We need the removable cover for one end of the robot pianist's bench, through which a technician reaches the electrics. Ten a year.

Datum: floor level at the middle of the bench end, x toward the piano. The fixed panel beside yours ends at x -45, the bench corner is at x 238.5, and the frame's top is at 498.5. Frame tubes 30 mm wide run along the bottom and top edges, with M4 threads at x -20 and 150, heights 15 and 483.5. A decorative strip 55 wide is stuck on your outer face, ending 1 mm short of the bench corner.

A fan in the fixed panel moves up to 64 m³/h, and the air passes through your cover. All mains parts lie at x below -45. No wire may hold the cover, yet it must be bonded to the earthed frame. Hands touch every edge. Indoor use.

A flat cover on a frame needs no folds, so I laser-cut it from 1.5 mm steel sheet and powder-coat it. It measures 281.5 x 497.5, which leaves 1 mm to the fixed panel, the bench corner and the top.

Four 5.5 mm holes take the M4 screws with room for the frame's welding errors. All four lie clear of the strip, which starts at x 182.5. Toothed washers under the heads bond the panel to the frame, so their seats are masked from the powder.

Seven slots of 120 x 5 give about 4,160 mm² for the air, 4.3 m/s at the fan's full flow. They sit high, from 354 to 426, between x 10 and 130, away from the mains side. A finger can't enter 5 mm.

Outline and slots are chamfered 0.3 on both faces, because hands meet them. The corners have a 3 mm radius.

The part in build123d (millimetres):

```python
"""Service panel, drawn lying flat: y is the height above the floor, and z points into the bench."""

import math
from build123d import *

BENCH_DEPTH = 480
BENCH_H = 500
SHEET_T = 1.5
SHEET_BEND = 2
EDGE_BREAK = 0.3  # on both faces of the sheets' cut edges
BOX = 30
FRAME_X = BENCH_DEPTH / 2 - SHEET_T
FRAME_H = BENCH_H - SHEET_T
CLEARANCE = {3: 3.4, 4: 4.5, 5: 5.5, 8: 9}
PANEL_JOINT = -45
HATCH_PLAY, HATCH_SCREWS = 1, [(x, z) for z in (BOX / 2, FRAME_H - BOX / 2) for x in (-20, 150)]
VENT_AT, VENT_L, VENT_W, VENT_PITCH, VENTS = (70, 390), 120, 5, 11, 7


def break_edges(sheet, thickness):
    """Chamfers both long sides of each cut face of the sheet in work. A cut face has an edge through the thickness."""
    through = lambda edge: math.isclose(edge.length, thickness, abs_tol=1e-4)
    chamfer([edge for face in sheet.faces() if any(map(through, face.edges())) for edge in face.edges() if not through(edge)], EDGE_BREAK)


with BuildPart() as panel:
    with BuildSketch():
        with Locations((PANEL_JOINT + HATCH_PLAY, 0)):
            RectangleRounded(FRAME_X - PANEL_JOINT - 2 * HATCH_PLAY, FRAME_H - HATCH_PLAY, SHEET_BEND + 1, align=(Align.MIN, Align.MIN))
        with Locations(VENT_AT):
            with GridLocations(0, VENT_PITCH, 1, VENTS):
                SlotOverall(VENT_L, VENT_W, mode=Mode.SUBTRACT)
    extrude(amount=SHEET_T)
    break_edges(panel, SHEET_T)
    with Locations(*HATCH_SCREWS):
        Hole(CLEARANCE[5] / 2)

result = panel.part
```
